This piece carries a felling knife's lever on its pivot. The pivot is a fixed 50 mm pin between two guard plates with 112 mm between their faces. Measured from one of these faces, the 20 mm lever plate lies at 46 to 66 mm, with a 12 mm blade beyond it to 78 mm. Two bronze bushes run on the pin: 55 mm outside, with flanges of 60 x 2.5 mm, bodies 37.5 mm long and a grease hole 20 mm behind the flange. The knife should have 0.5 mm of end float a side. The pivot takes up to 170 kN across its axis while the knife swings 46 degrees, in grit and wet, greased by hand through an M6 nipple. The maker needs 150 a year.

The length follows from the gap: 112 less two 2.5 mm flanges and two floats of 0.5 mm gives 106 mm. That spreads the two bushes as far apart as they can go, which steadies the blade against tipping. Shared evenly, the load presses them with 170,000 / (2 x 50 x 40) = 43 MPa.

I turn the hub from S355, which welds readily into the lever. The outside is 76 mm, so the wall is 10.5 mm: enough to back the whole 60 mm flange and to give each nipple a full thread. The 55 mm bore goes straight through and is finished after welding, so that both seats are in line. Half-millimetre chamfers lead the bushes in. Each bush has its own M6 nipple, in a hole 20 mm from its end of the hub, over the bush's grease hole. The two holes are in line; one is 8 mm clear of the blade and the other 20 mm clear of the lever. A single nipple on the blade's side would grease only that bush well: the wall would cover the other one's grease hole, and most of the grease would leave by the near end before it got that far.

The model, in CadQuery:

```python
"""Knife hub. z = 0 is its end away from the blade, 3 mm from the guard plate's face that the lever's place is measured from; z runs toward the blade's side."""

import cadquery as cq

LEAD = 0.5  # lead-in of bores
END_FLOAT = 0.5
SMALL_PIN, MID_PIN, BIG_PIN, KNIFE_PIN = 16, 25, 35, 50
SEAT = {SMALL_PIN: 18, MID_PIN: 28, BIG_PIN: 39, KNIFE_PIN: 55}  # housings of bushes, ISO 4379
FLANGE = {MID_PIN: (31, 1.5), BIG_PIN: (43, 2), KNIFE_PIN: (60, 2.5)}  # diameter and thickness; it stops the bush in its seat and takes the end thrust
END_GAP = {d: t + END_FLOAT for d, (_, t) in FLANGE.items()}
NIPPLE_D = 6
GUARD_GAP = 112
KNIFE_HUB_D, KNIFE_HUB_L = 76, GUARD_GAP - 2 * END_GAP[KNIFE_PIN]

d = KNIFE_HUB_D
bore = SEAT[KNIFE_PIN]
length = KNIFE_HUB_L
nipple = KNIFE_HUB_L - 20

boss = (
    cq.Workplane("XY")
    .circle(d / 2)
    .circle(bore / 2)
    .extrude(length)
    .faces("<Z or >Z")
    .edges()
    .chamfer(LEAD)
)

# over each bush's grease hole
nipple_holes = (
    cq.Workplane("YZ")
    .pushPoints([(0, z) for z in (nipple, length - nipple)])
    .circle(NIPPLE_D / 2)
    .extrude(d)
)

result = boss.cut(nipple_holes)
```
